An insulating barrier is needed at each side of a 1000 V switch, between live copper and an earthed steel bracket. Heights are from the line of two M6 tie rods, 185 mm apart, that pass through the barrier.

- One face is clamped against the bracket, which reaches 11 mm above the rod line, at least 42 mm below it and 112.5 mm to each side of centre. Its top corners are rounded to 5 mm. On one of the two brackets an earth tab reaches 6 mm further at one end, from 3 mm below the line down.
- On the other side, 5 mm away, a live strip edge runs from 13 to 21 mm above the line and past both ends of the bracket.
- Live nuts lie 8 mm away at their flanges and 9 mm at their hexagons, from 1 mm below the line to 5 mm above it.
- Keep at least 8 mm of air path round every edge.
- A 15 mm shaft may cross at the centre, 16 mm below the line.
- Copper nearby reaches 105 °C.
- 6,000 a year.

With only 5 mm between strip and barrier, the air path has to be made by overlap. I use a flat 2 mm sheet of G10 glass-epoxy, which stays stiff near hot copper and under the rods' clamping. It is drilled and routed, with 2 mm corners.

The top edge is 20 mm above the rod line, 9 mm over the bracket. The path there is 5 + 2 + 9 = 16 mm. The lower edge is 10 mm below the line, so a path from the nuts is about 13 + 2 = 15 mm. At 230 mm long, the sheet passes the bracket, earth tab apart, by 2.5 mm at each end. With the height difference between strip and rounded bracket corner, that gives about 11 mm. The earth tab starts 16 mm below the strip, so the path to it is longer.

Rod holes are 6.6 mm. A 9 mm radius cut in the lower edge clears the shaft.

The model, in OpenSCAD:

```openscad
// Side sheet. The origin is on the rod line, midway between the rods, with y up.
// UPPER_ROD_Z, SHAFT_Z and SHEET_TOP are heights above the plane that the switch
// is mounted on, 59 mm below the rod line.

$fn = 96;

M6_CLEAR = 6.6;
ROD_X = 92.5;
UPPER_ROD_Z = 59;
SHAFT_Z = 43;
SHAFT_HOLE = 16;
SHEET_L = 230;
SHEET_H = 30;
SHEET_T = 2;
SHEET_TOP = 79;
SHEET_R = 2;
SHEET_ARCH_R = SHAFT_HOLE / 2 + 1;

module rounded_rectangle(l, h, r) {
    offset(r = r)
        square([l - 2 * r, h - 2 * r], center = true);
}

module sheet() {
    linear_extrude(height = SHEET_T)
        difference() {
            translate([0, SHEET_TOP - SHEET_H / 2 - UPPER_ROD_Z])
                rounded_rectangle(SHEET_L, SHEET_H, SHEET_R);
            for (x = [-ROD_X, ROD_X])
                translate([x, 0])
                    circle(d = M6_CLEAR);
            translate([0, SHAFT_Z - UPPER_ROD_Z])
                circle(r = SHEET_ARCH_R);
        }
}

sheet();
```
